Design the arm that carries a suction stem beside a robot's gripper.

It stands on the outer face of a flat plate, which is the datum y = 0. On one line across the plate (x, at z = 0) are a clearance hole in the middle for an M4 screw that comes from behind and reaches 7.2 mm out of the face, and holes for two 3 mm dowels at x ±7, 3.9 mm deep. The plate goes on 7 mm beyond that line, toward the cup.

The stem has an M12 × 1 thread and runs along z, its axis at x 0, y 22. Two thin nuts, 18 mm across flats and 6 mm high, clamp it from both sides, and a spanner must reach them. The cup's lip is 94 mm from the line. A knock of 50 N there, from any side, must not shift the stem. 1,000 a year.

The 50 N knock at 94 mm makes 4.7 N m at the plate. One M4 at 3.5 N m clamps about 4.4 kN. With a block 10 mm thick it acts 5 mm from the edge that the block would tip over, which resists 22 N m. Against a twist across the plate the two dowels, 14 mm apart, carry 335 N each, or 47 MPa in shear.

So a plain block of 22 × 33 × 10 mm is enough, milled from 6061-T6 and anodised. The stem's hole is 12.2 mm and has 4.9 mm of metal at the sides and the end; the nuts' 18 mm flats bear inside the 22 mm width. Their nearest corners stay over 11 mm from the plate, which leaves room for a spanner.

The M4 thread is 10 mm deep, and its drill stops 4.5 mm short of the stem's hole. The dowels are pressed 4.5 mm into the block.

The model, in FreeCAD:

```python
"""Stem holder. Here the plate's outer face lies at y = 25 and the line of its holes at z = 73; the cup lies toward +Z."""

import FreeCAD as App
import Part
from FreeCAD import Vector

PIN, PIN_SEAT, PIN_FIT = (3, 8), 4.5, 0.02  # dowels of tool flange and tool: size, depth pressed in, holes under and over size
GRIPPER_THICK = 36
TOOL_PLATE_THICK = 7
STEM_Y, HOLDER_Z, HOLDER_THICK, HOLDER_WIDTH, HOLDER_PINS = 47, 68, 10, 22, 14
STEM_THREAD = 12
Y = Vector(0, 1, 0)
Z = Vector(0, 0, 1)
PITCH = {2: 0.4, 2.5: 0.45, 3: 0.5, 4: 0.7, 5: 0.8, 6: 1, 12: 1, 20: 1}


class Holes:
    def __init__(self, kind, d, depth, spots, into, blind=False):
        self.kind = kind  # drill, flat (a counterbore), tap or ream
        self.d = d
        self.depth = depth
        self.spots = spots
        self.into = into
        self.blind = blind

    @property
    def pilot(self):
        """Diameter and depth of the drilled hole."""
        if self.kind == "tap":
            return self.d - PITCH[self.d], self.depth + 2 * PITCH[self.d] * self.blind
        return (round(self.d) - 0.2, self.depth + 0.6 * self.blind) if self.kind == "ream" else (self.d, self.depth)


def pin_holes(spots, into, tight=False):
    """A dowel is pressed to the floor of one piece, and slides into the other."""
    return Holes("ream", PIN[0] + (-PIN_FIT if tight else PIN_FIT), PIN_SEAT if tight else PIN[1] - PIN_SEAT + 0.4, spots, into, True)


def bore(part, all_holes):
    """Cuts holes in the part."""
    for holes in all_holes:
        for spot in holes.spots:
            part = part.cut(Part.makeCylinder(holes.d / 2, holes.depth, spot, holes.into))
            if holes.pilot[1] > holes.depth:
                part = part.cut(Part.makeCylinder(holes.pilot[0] / 2, holes.pilot[1], spot, holes.into))
    return part


PLATE_Y = GRIPPER_THICK / 2
PLATE_OUT = PLATE_Y + TOOL_PLATE_THICK
HOLDER_MIDDLE = HOLDER_Z + HOLDER_THICK / 2
END_PINS = [Vector(side * HOLDER_PINS / 2, PLATE_OUT, HOLDER_MIDDLE) for side in (1, -1)]


def stem_holder_holes():
    return [Holes("drill", STEM_THREAD + 0.2, HOLDER_THICK, [Vector(0, STEM_Y, HOLDER_Z + HOLDER_THICK)], -Z),
            Holes("tap", 4, 10, [Vector(0, PLATE_OUT, HOLDER_MIDDLE)], Y, True), pin_holes(END_PINS, Y, tight=True)]


def make_stem_holder():
    length = STEM_Y + HOLDER_WIDTH / 2 - PLATE_OUT
    holder = Part.makeBox(HOLDER_WIDTH, length, HOLDER_THICK, Vector(-HOLDER_WIDTH / 2, PLATE_OUT, HOLDER_Z))
    return bore(holder, stem_holder_holes())


result = make_stem_holder()
Part.show(result)
```
